Every wheel of a small field robot has a rim in two like halves, bolted together back to back, because its foam-filled tyre can't be stretched over a flange. Design one half. Datum: the wheel's axis and the plane where the halves meet, z outward.

- Hub: a spigot of 36 passes through both halves; four M6 screws on a 56 circle clamp them to its flange.
- Tyre: 4-inch bead seat, 101.6 across. The bead's outer side lies between z = 25 and 31 and must be held out to about 124 across.
- Loads: 25 N m of drive torque, 300 N of weight, jolts of 3 g.
- Mud, stones and wet soil.
- 60 a year; no tool over €1,000.

Sixty a year is too few for a press tool, but a round sheet part can be spun over a simple former. DC01 steel forms easily, and paint protects it from wet soil.

The half starts from a round blank 2 thick. A flat disc with a 36.4 bore clears the hub's spigot by 0.2 all round. It turns through an inside radius of 5 into a cylinder 101.6 across, the bead seat. At the outer end the sheet turns out again into a flange, 78° from the axis, that ends 124 across and 34 from the joint. The shape narrows nowhere on the way out, so it comes off the former.

Four 6.6 holes on the 56 circle take the screws. At 25 N m each screw's share is 25 / 0.028 / 4 = 223 N, which the clamped faces carry by friction.

CAD program (FreeCAD, mm):

```python
"""Rim half."""

import math
import FreeCAD as App
import Part
from FreeCAD import Vector

CLEAR = {3: 3.4, 4: 4.5, 5: 5.5, 6: 6.6, 8: 9}


def sin(degrees):
    return math.sin(math.radians(degrees))


def cos(degrees):
    return math.cos(math.radians(degrees))


def tan(degrees):
    return math.tan(math.radians(degrees))


def turned(point, degrees):
    """A point turned about z."""
    x, y, z = point
    return Vector(x * cos(degrees) - y * sin(degrees), x * sin(degrees) + y * cos(degrees), z)


def circle_of(count, across, z, first=45):
    return [turned((across / 2, 0, z), first + 360 * k / count) for k in range(count)]


RIM_SHEET, RIM_SEAT, RIM_LIP, RIM_DEPTH, RIM_BORE, RIM_PCD = 2, 101.6, 124, 33, 36.4, 56  # 4 inch split rim
RIM_BEND = 5
RIM_FLARE = 78
RIM_HOLES = circle_of(4, RIM_PCD, 0)


def left_of(direction):
    """The normal to the left of a direction in the XZ plane."""
    return Vector(-direction.z, 0, direction.x)


def strip_side(line, offset, radius):
    """One side of a bent strip, offset to the left of its middle line."""
    edges = []
    heading = (line[1] - line[0]).normalize()
    start = line[0] + left_of(heading) * offset
    for corner, after in zip(line[1:], line[2:]):
        following = (after - corner).normalize()
        hand = 1 if left_of(heading).dot(following) > 0 else -1
        reach = radius * math.tan(heading.getAngle(following) / 2)
        centre = corner - heading * reach + left_of(heading) * (hand * radius)
        r = radius - hand * offset
        first = centre - left_of(heading) * (hand * r)
        middle = centre + (corner - centre).normalize() * r
        last = centre - left_of(following) * (hand * r)
        edges.append(Part.LineSegment(start, first).toShape())
        edges.append(Part.Arc(first, middle, last).toShape())
        start, heading = last, following
    end = line[-1] + left_of(heading) * offset
    edges.append(Part.LineSegment(start, end).toShape())
    return edges, end


def bent(line, thickness, radius):
    """The section of a bent strip, from the corners of its middle line."""
    points = [Vector(x, 0, z) for x, z in line]
    left, left_end = strip_side(points, thickness / 2, radius + thickness / 2)
    right, right_end = strip_side(points, -thickness / 2, radius + thickness / 2)
    normal = left_of((points[1] - points[0]).normalize()) * (thickness / 2)
    far = Part.LineSegment(left_end, right_end).toShape()
    near = Part.LineSegment(points[0] - normal, points[0] + normal).toShape()
    return Part.Face(Part.Wire([*left, far, *reversed(right), near]))


RIM_WALL = (RIM_SEAT - RIM_SHEET) / 2
RIM_LINE = [(RIM_BORE / 2, RIM_SHEET / 2), (RIM_WALL, RIM_SHEET / 2), (RIM_WALL, RIM_DEPTH - (RIM_LIP / 2 - RIM_WALL) / tan(RIM_FLARE)), (RIM_LIP / 2, RIM_DEPTH)]

part = bent(RIM_LINE, RIM_SHEET, RIM_BEND).revolve(Vector(0, 0, 0), Vector(0, 0, 1), 360)
part = part.cut([Part.makeCylinder(CLEAR[6] / 2, RIM_SHEET, p) for p in RIM_HOLES])

result = part
Part.show(result)
```
